To help an enclosed generator set stay near 75 dB(A) at 7 m, the middle panel of its steel roof, 436 mm long and 1,200 mm wide, needs a sound-absorbing lining on its underside; 300 a year are built. A lifting eye of 20 mm plate comes up through the panel on its centreline, 252 mm from the rear edge; it is 180 mm wide at its root, 65 mm below the sheet, and 148 mm wide at the sheet, and the panel is lowered over it with the lining already in place. Screw tips reach 10.5 mm inward from the panel's front and rear edges, and the uprights of the lifting frame end 55 mm below the sheet.

Thickness is what absorbs the lower engine noise, and the lifting frame leaves 55 mm. The pad is therefore 50 mm of acoustic foam, with 5 mm to spare over the uprights.

It is 396 mm long, 20 mm short of the panel at front and rear, which keeps it 9.5 mm away from the screw tips. At 1,090 mm it covers most of the width.

The eye gets a closed opening of 50 x 200 mm, so the foam stays in one piece. That leaves 15 mm on each face of the plate. At the pad's underside the eye is about 173 mm wide, so almost 14 mm remain at each end when the roof comes down. The opening lies 232 mm from the rear edge of the pad, 34 mm off its middle, so the pad must be laid the right way round.

A router cuts outline and opening from flat foam; 300 pads a year don't call for a die.

The part in CadQuery (millimetres):

```python
"""Centre roof lining."""

import cadquery as cq

LINING = 50
NOTCH_R = 12
CENTRE_LINING_IN = 20
EYE_NOTCH = (25, 100)
INTAKE_W = 370
OPENING_W = 938
POST_W = 436
POST_X = INTAKE_W + OPENING_W
ARCH_X = 1560


def lining(w, h, notches=(), t=LINING):
    """A foam pad from its lower left corner; notches are (x0, x1, y0, y1)."""
    pad = cq.Workplane("XY").box(w, h, t, centered=False)
    for x0, x1, y0, y1 in notches:
        notch = (
            cq.Workplane("XY")
            .center((x0 + x1) / 2, (y0 + y1) / 2)
            .rect(x1 - x0, y1 - y0)
            .extrude(t)
            .edges("|Z")
            .fillet(NOTCH_R)
        )
        pad = pad.cut(notch)
    return pad


ROOF_LINING_W = 1090

x, y, (dx, dy) = ARCH_X - POST_X - CENTRE_LINING_IN, ROOF_LINING_W / 2, EYE_NOTCH

result = lining(POST_W - 2 * CENTRE_LINING_IN, ROOF_LINING_W, [(x - dx, x + dx, y - dy, y + dy)])
```
